A heavy platform lands on eight steel rests bolted under its welded bottom plate. The plate isn't milled, yet all eight soles must lie in one plane. Design what goes between a rest and the plate.

The rest's top is 600 × 80 mm. From the middle of one long edge, four M12 screws pass at ±240 mm along and 23 and 63 mm in. Two 16 mm dowels stand at ±100 mm along and 40 mm in. They project 20 mm from the rest and must engage the full 12 mm of the bottom plate.

The gap is expected to vary from 2 to 8 mm, 5 mm being normal. A landing puts up to 83 kN on one rest, with side forces that the dowels take. It is damp near the floor. 48 a year.

Each gap is known only once the frame is welded and measured. Flat S235 sheet, laser-cut from the stock thickness that fits, needs no machining. One sheet alone doesn't always bring the soles into one plane: stock goes 4, 5, 6, 8 mm, so a sole could be up to 1 mm out. Where no single sheet fits, two are stacked, such as 4 and 3 mm for a gap of 7. With sheets of 1.5 and 2.5 mm as well, this gives steps of 0.5 mm and leaves a sole 0.25 mm out at most.

The shim covers the whole top of the rest, 600 × 80 mm, with corners rounded to 4 mm. Loose washers at the screws would leave the bottom plate bearing at four spots; full contact spreads 83 kN to less than 2 MPa.

The screw holes are 13.5 mm. The dowel holes are 17.5 mm, so the 16 mm dowels pass freely and carry side force from rest to plate without pulling on the shim.

The normal thickness is 5 mm. At the upper limit of 8 mm the dowels end flush with the plate's upper face: 20 − 8 = 12 mm. But their chamfered ends, up to 3 mm long, don't bear, which leaves only 9 of the 12 mm that the plate needs. A rest whose shim is over 5 mm must therefore get dowels 5 mm longer: 25 − 8 − 3 = 14 mm. Zinc plating protects against damp and adds little to the thickness.

The part in build123d (millimetres):

```python
"""Rest shim. Between a rest and the belly plate"""

from build123d import *

CLEAR = {4: 4.5, 5: 5.5, 6: 6.6, 8: 9, 10: 11, 12: 13.5, 16: 17.5}  # ISO 273 medium
REST_L = 600
REST_W = 80
REST_SHIM = 5  # normal; 2 to 8 thick in one sheet or two, as the welded frame measures, so that all soles lie in one plane
REST_SCREW_X = 240
REST_ROWS = (23, 63)
DOWEL_X = 100
SKID_SCREW_X = 150
CUT = Mode.SUBTRACT


def span(x0, x1, y0, y1, r=0, mode=Mode.ADD):
    """A rectangle by its edges, in the open sketch."""
    with Locations(((x0 + x1) / 2, (y0 + y1) / 2)):
        if r:
            RectangleRounded(abs(x1 - x0), abs(y1 - y0), r, mode=mode)
        else:
            Rectangle(abs(x1 - x0), abs(y1 - y0), mode=mode)


def holes(d, places):
    """Round holes in the open sketch."""
    with Locations(*places):
        Circle(d / 2, mode=CUT)


REST_HOLES = [(s * REST_SCREW_X, row) for s in (1, -1) for row in REST_ROWS]
REST_DOWELS, SKID_SCREWS = [[(s * x, REST_W / 2) for s in (1, -1)] for x in (DOWEL_X, SKID_SCREW_X)]

with BuildPart() as part:
    with BuildSketch():
        span(-REST_L / 2, REST_L / 2, 0, REST_W, 4)
        holes(CLEAR[12], REST_HOLES)
        holes(CLEAR[16], REST_DOWELS)
    extrude(amount=REST_SHIM)

result = part.part
```
